A small servo motor hangs shaft down in a robot arm and drives a belt. It needs a mounting that can shift along the arm to tension that belt.

Datum: motor axis, x along the arm, belt pulling toward -x. The motor has a 40 mm square flange, a Ø30 pilot 2.5 mm high and four M4 screws on a 46 mm circle, at 45°; they leave 5 mm for thread. It weighs 0.62 kg. The arm has four level bosses with M4 threads at x ±13, y ±46. The front pair, x -13, is 10 mm wide and takes screws with Ø12 washers. The rear pair, 18 mm wide, takes turning cams: Ø10, 4 mm deep, with the screw 1.5 mm off centre.

The belt is set to 50 N a span, and its middle runs 7 mm below the tops of the bosses. A neighbouring slide ends at x -25.8 and may come 1.5 mm closer. 1,200 a year.

The pull is only 2 × 50 = 100 N. At 7 mm below the bosses it tilts the plate with just 0.7 N m, and the bosses are level, so a flat plate will do. I cut it by laser from 4.76 mm S235, tap it and zinc plate it. Steel at that thickness gives the M4 motor screws nearly seven turns of thread.

The plate is 44 × 106 mm. Its front edge is at x -22, so 0.8 mm remains to the neighbour when both slides have moved 1.5 mm toward each other. A Ø30.4 hole takes the motor's pilot.

The front feet have slots 4.7 mm wide that allow 1.5 mm each way. The rear feet have notches 10.2 mm wide, open to the side: a cam turned in its notch pushes the plate along the arm, while its sideways swing runs free. The plate is thicker than the cam's 4 mm spigot, so the cam's head clamps it to the boss.

The model, in CadQuery:

```python
"""Roll motor plate."""

import math
import cadquery as cq

CLEAR = {3: 3.4, 4: 4.5, 5: 5.5, 6: 6.6, 8: 9}
PLATE = 4.76
FRAME_40 = dict(pilot=30, circle=46, screw=4)
PLATE_Y = 46
TENSION_D = 10
TENSION_THROW = 1.5
TENSION_PLAY = 0.2
ROLL_PLATE = dict(length=44, feet=13)
PLATE_HALF = 53


def plate_feet(plate, x=0):
    return [(x + dx, y) for dx in (-plate["feet"], plate["feet"]) for y in (-PLATE_Y, PLATE_Y)]


def slide_cuts(plate, feet):
    """A slide has slots at its two front feet.

    At its two rear feet it has notches for the cams, open to the side.
    """
    slot_width = CLEAR[4] + TENSION_PLAY
    notch_width = TENSION_D + TENSION_PLAY
    inner, outer = -TENSION_THROW - TENSION_PLAY, TENSION_D
    notches = [(x, y + math.copysign(1, y) * (inner + outer) / 2) for x, y in feet[2:]]
    return (
        plate
        .pushPoints(feet[:2])
        .slot2D(2 * TENSION_THROW + slot_width, slot_width)
        .cutThruAll()
        .pushPoints(notches)
        .slot2D(outer - inner + notch_width, notch_width, 90)
        .cutThruAll()
    )


def roll_plate_blank():
    blank = (
        cq.Workplane("XY")
        .box(ROLL_PLATE["length"], 2 * PLATE_HALF, PLATE, centered=(True, True, False))
        .edges("|Z")
        .fillet(2)
        .faces(">Z")
        .workplane(origin=(0, 0, 0))
        .hole(FRAME_40["pilot"] + 2 * 0.2)
    )
    return slide_cuts(blank, plate_feet(ROLL_PLATE))


plate = (
    roll_plate_blank()
    .polarArray(FRAME_40["circle"] / 2, 45, 360, 4)
    .hole(FRAME_40["screw"])
)

result = plate
```
